Something must bar the open front of a frame rack on each side, then swing away outside. It hinges in a 12 mm side plate. Datum: the hinge axis, heights from the base.
- Plate: front edge 39 mm ahead; faces 5 mm outside and 7 mm inside. Edges at z 7.5 and 174.5 may be drilled up to z 30 and down to z 164, and the lower one notched as a catch.
- A spring under the upper end lifts it; pressing down about 3 mm frees it. It must stay above z 0 and below z 189.
- Frames: 13, z 32 to 155, rim radius 200, centred 161 mm behind and 188 mm inward. Leave about 0.5 mm.
- A cover edge 49 mm behind limits the swing.
- Load: 23 N tilted, 46 N nose down, toward the axis.
- Wet cleaning. 1,200 a year.

One wire does it all: upright, two arms and two hinge tips. It is 301 spring wire, bent four times in one plane at one centreline radius, 4.5 mm, and passivated.

The frames' centre is 247.5 mm from the hinge, so the rims come within 47.5 mm. An arm of 45.5 mm plus half the wire leaves the 0.5 mm gap. It also clears the plate's front corner by 4.4 mm and the cover by 2 mm.

Diameter is set by bowing. At 3 mm it bows half as far as 2.5 mm wire would. Nose down, the upright sees about 490 MPa as a pinned beam, which spring wire takes.

The lower arm lies at z 8.7, so pressed 3 mm down it is still above the base. The upper arm, at z 182, stands clear of the plate for a finger. The tips are 20 mm below and 14 mm above: long tips are guided better, and they bind if someone pulls an arm. Their ends are chamfered.

The model, in FreeCAD:

```python
"""Retainer. The hinge axis is z, from the cassette's base; the arms point to +x."""

import math

import FreeCAD as App
import Part
from FreeCAD import Vector

WIRE_D = 3
WIRE_ARM = 45.5
WIRE_LOW = 8.7
WIRE_TOP = 182
WIRE_R = 1.5 * WIRE_D
LOW_TIP = 20
TOP_TIP = 14
TIP_CHAMFER = 0.2

points = [Vector(0, 0, WIRE_LOW + LOW_TIP), Vector(0, 0, WIRE_LOW), Vector(WIRE_ARM, 0, WIRE_LOW),
          Vector(WIRE_ARM, 0, WIRE_TOP), Vector(0, 0, WIRE_TOP), Vector(0, 0, WIRE_TOP - TOP_TIP)]

# centre line, with an arc at each right-angled corner
edges = []
start = points[0]
for before, corner, after in zip(points, points[1:], points[2:]):
    u = (before - corner).normalize() * WIRE_R
    v = (after - corner).normalize() * WIRE_R
    middle = corner + (u + v) * (1 - math.sqrt(0.5))
    edges.append(Part.makeLine(start, corner + u))
    edges.append(Part.Arc(corner + u, middle, corner + v).toShape())
    start = corner + v
edges.append(Part.makeLine(start, points[-1]))
path = Part.Wire(edges)

profile = Part.Wire(Part.makeCircle(WIRE_D / 2, points[0]))
wire = path.makePipeShell([profile], True, False)

# the end circles of the two tips
tips = [e for e in wire.Edges
        if any(e.CenterOfMass.distanceToPoint(p) < 0.01 for p in (points[0], points[-1]))]
wire = wire.makeChamfer(TIP_CHAMFER, tips)

result = wire
Part.show(result)
```
